When the air fails, a toggle clamp on a welding fixture stays locked. A fitter then taps this part with a mallet to push the clamp's rod end back and free it. Depths are measured inward from the outer face of the clamp's nose.

- The nose has a 17 mm counterbore, 2 mm deep, then a 10 mm bore that opens into the head's inner room at 12.5 mm.
- The head splits along the bore's axis, so the part can be laid in before closing. The inner room is 18.8 mm high.
- With the clamp locked, the rod end's round nose stands at 15.35 mm. It must be driven at least 7 mm further in.
- It must be impossible to drive the part too deep, or to lose it.
- It must stay where it is left, and keep spatter out. The closing rod end pushes it out again.
- Yearly need: 2,000.

The split head allows a one-piece plunger with a larger diameter at each end. A 13 mm collar inside keeps it from falling out, and a 16 mm button outside limits the blow.

At rest the collar lies against the inner wall. It is 2.35 mm thick, so 0.5 mm remains to the locked rod end. The button's underside stands 8 mm off the counterbore's floor. Driven home, the 2 mm button is flush with the nose, the mallet can do no more, and the rod end has moved 7.5 mm.

The stem is 9.9 mm in the 10 mm bore. Its groove, 7.5 mm at the root and 2 mm wide, takes an O-ring that seals and holds the plunger by friction. The groove stays inside the 10 mm bore at both ends of travel, by 0.2 mm when driven in.

C45 stands mallet blows. The part is turned from bar and blackened.

The model, in CadQuery:

```python
"""Release plunger.

z = 0 is the collar's inner face, at rest 14.85 mm deep from the nose's outer face; z points outward, to the button.
SHAFT_X, SLIDER_X, PLUNGER_X, HEAD_LEN and ROOM_TO count from the head's rear face toward the nose."""

import cadquery as cq

LEAD_IN = 0.5
SHAFT_X = 128
CRANK = 31.75
OVER_CENTRE = 0.4
SLIDER_X = SHAFT_X + CRANK + OVER_CENTRE
EYE_R = 12.5
HEAD_LEN = 188
ROOM_TO = 175.5
PLUNGER_D = 10
BUTTON_D = 16
BUTTON_T = 2
PLUNGER_TRAVEL = 8  # it leaves the links 12 degrees from square, well beyond their friction angle
COLLAR_D, PLUNGER_STEM, PLUNGER_GAP = 13, PLUNGER_D - 0.1, 0.5  # the gap is to the rod end, clamp closed
PLUNGER_X = SLIDER_X + EYE_R + PLUNGER_GAP
COLLAR_T = ROOM_TO - PLUNGER_X
BUTTON_AT = HEAD_LEN - BUTTON_T + PLUNGER_TRAVEL - PLUNGER_X
PLUNGER_GROOVE = (7.5, 2, COLLAR_T + PLUNGER_TRAVEL + 0.2)  # root, width and start, for its O-ring


def half_section(points):
    """The sketch of a turned piece, from (diameter, z) corners."""
    return cq.Workplane("XZ").polyline([(d / 2, z) for d, z in points]).close()


stem, (root, width, start), end = PLUNGER_STEM, PLUNGER_GROOVE, BUTTON_AT + BUTTON_T
plunger = half_section([
    (0, 0), (COLLAR_D - 1, 0), (COLLAR_D, LEAD_IN), (COLLAR_D, COLLAR_T), (stem, COLLAR_T),
    (stem, start), (root, start), (root, start + width), (stem, start + width), (stem, BUTTON_AT),
    (BUTTON_D, BUTTON_AT), (BUTTON_D, end - LEAD_IN), (BUTTON_D - 2 * LEAD_IN, end), (0, end),
]).revolve(360, (0, 0, 0), (0, 1, 0))

result = plunger
```
